We need a lid for the top of a robot's shoulder hub. It keeps dirt and fingers off the joint's screws, and comes off when the joint is set to zero.

Take the joint's axis as datum. The hub's top is flat out to a radius of 57 mm. Twelve M3 screw heads lie just below that face on an 84 mm circle, in 6 mm counterbores. A 4 mm gauge-pin hole stands at a radius of 51 mm. Three M3 threads, 6.3 mm deep, are provided on a 48 mm circle. Nothing loads the lid but a hand leaning on it, and it turns with the arm. It is in full view, indoors. 500 a year.

The gauge-pin hole sets the size: its far edge lies at 53 mm, and the hub's flat ends at 57. A disc of 112 mm reaches 56, so it covers the hole by 3 mm and still lies flat to its edge.

I cut it by laser from 2.5 mm 5052 sheet. A moulded lid would need a tool for something that is only a disc. The thickness also suits the screws. A 90° countersink from 6.8 down to 3.4 mm is 1.7 mm deep, which leaves 0.8 mm of straight hole beneath, and the M3 heads finish flush. The disc is tumbled, then painted black. Three screws are all there is to undo before the gauge pin goes in.

The part in build123d (millimetres):

```python
"""Shoulder cap."""

import math
from build123d import *

CLEAR = {3: 3.4, 4: 4.5, 5: 5.5, 8: 9}
COUNTERSINK = {3: 6.8, 4: 9}
SHEET = 2.5
SHOULDER_CAP_D = 112
CAP_PCD = 48
UP = (Align.CENTER, Align.CENTER, Align.MIN)
ORIGIN = [(0, 0)]


def circle_of(pcd, count, start=0, x=0):
    angles = [math.radians(start + 360 * k / count) for k in range(count)]
    return [(x + pcd / 2 * math.cos(a), pcd / 2 * math.sin(a)) for a in angles]


def disc(d, z0, z1, at=ORIGIN, mode=Mode.ADD, plane=Plane.XY):
    with Locations(*[plane * Pos(x, y, min(z0, z1)) for x, y in at]):
        Cylinder(d / 2, abs(z1 - z0), align=UP, mode=mode)


def bore(d, z0, z1, at=ORIGIN, plane=Plane.XY):
    disc(d, z0, z1, at, Mode.SUBTRACT, plane)


def sink(d, wide, z, way, at=ORIGIN, plane=Plane.XY):
    """A 90 degree cone from the diameter wide at z down to d; way is +1 or -1, into the metal."""
    with Locations(*[plane * Pos(x, y, z) * Rot(0 if way > 0 else 180, 0, 0) for x, y in at]):
        Cone(wide / 2, d / 2, (wide - d) / 2, align=UP, mode=Mode.SUBTRACT)


def cap_bolts(x=0):
    return circle_of(CAP_PCD, 3, 90, x)


d = SHOULDER_CAP_D

with BuildPart() as lid:
    disc(d, 0, SHEET)
    bore(CLEAR[3], 0, SHEET, cap_bolts())
    sink(CLEAR[3], COUNTERSINK[3], SHEET, -1, cap_bolts())

result = lid.part
```
